A guide shoe on a rail cart hinges up by 25° for crossings and must lock in both positions. This lug carries one of its two hinge screws and receives the lock. Datum: u outward from an upright mounting plate, w up from the rail's crown. The plate has M5 threads at w = 40 and 70. The hinge is at (16, 92): an 8 mm shoulder screw with an 11 mm long M6 thread. The shoe's cheek runs beside the lug and carries an 8 mm spring plunger, at (72, 90) with the shoe down, whose pin reaches 6.5 mm into the lug. Between the cheek and a block on the shoe's other side there are 16 mm. The shoe's floor starts at u = 0 with its top at w = 27, and must swing up past the lug. So must a 16 mm square post on the shoe, which stands 6 mm from the cheek, from u = 68 to 84, with its top at w = 52.5. A runner on the shoe pushes up with 350 N at u = 185. Forty a year, in rain and grit.

With the shoe down, the runner's push tries to fold it up, and only the plunger resists. That is 350 x 169 / 56 = about 1,060 N on the pin. In 6061-T6 it presses on the hole with 1,060 / (8 x 6.5) = 20 MPa, so no steel insert is needed.

I laser-cut the lug from 10 mm plate. A nose reaches out to the plunger and has two 8.1 mm holes, 25° apart about the hinge: (72, 90) for down and (67.6, 113.9) for up. The nose's lower outer corner is cut off, because the shoe's post comes up there; it stays 2.6 mm clear.

The foot is 40 mm deep and bored end to end for two long M5 screws. It bears on the mounting plate from w = 33 to 104, which gives the screws a good lever against the nose. Its lower edge is at 33 because the shoe's floor rises to 31.6 at the foot's outer corner as it swings. The hinge screw threads straight into the lug.

CAD program (CadQuery, mm):

```python
"""Inner lug."""

import math

import cadquery as cq

LUG_SCREWS = (40, 70)
HINGE_AT = (16, 92)
LOCK_AT = (72, 90)
SHOE_LIFT = 25
LUG_T = 10
LUG_L = 40
LUG_LOW = 33
SHOE_LOCK = dict(d=16, pin=8, travel=8, thread=26, across=19, collar=8, knob=31)
CLEAR = {3: 3.4, 4: 4.5, 5: 5.5, 6: 6.6, 8: 9, 12: 12.5}


def swung(point, pivot, angle):
    """Where a point lies when it has turned so far about the pivot."""
    a = math.radians(angle)
    dx, dy = point[0] - pivot[0], point[1] - pivot[1]
    return (
        pivot[0] + dx * math.cos(a) - dy * math.sin(a),
        pivot[1] + dx * math.sin(a) + dy * math.cos(a),
    )


def lifted(point):
    """Where a point (u, w) of a shoe lies when it is locked up."""
    return swung(point, HINGE_AT, SHOE_LIFT)


def shoe_lug(nose, locks):
    """The sole swings clear under it."""
    lug = (
        cq.Workplane("XY")
        .polyline([(0, LUG_LOW), (LUG_L, LUG_LOW), *nose, (0, HINGE_AT[1] + 12)])
        .close()
        .extrude(LUG_T / 2, both=True)
        .edges("|Z")
        .fillet(2)
    )
    pins = (
        cq.Workplane("XY")
        .pushPoints([HINGE_AT])
        .circle(6 / 2)
        .pushPoints(locks)
        .circle((SHOE_LOCK["pin"] + 0.1) / 2)
        .extrude(LUG_T, both=True)
    )
    screws = (
        cq.Workplane("YZ", origin=(LUG_L, 0, 0))
        .pushPoints([(row, 0) for row in LUG_SCREWS])
        .circle(CLEAR[5] / 2)
        .extrude(-LUG_L)
    )
    return lug.cut(pins).cut(screws)


(u, low), (_, high) = LOCK_AT, lifted(LOCK_AT)

result = shoe_lug(
    [(LUG_L, low - 12), (u + 4, low - 12), (u + 12, low - 4), (u + 10, high + 11), (u - 14, high + 11)],
    [LOCK_AT, lifted(LOCK_AT)],
)
```
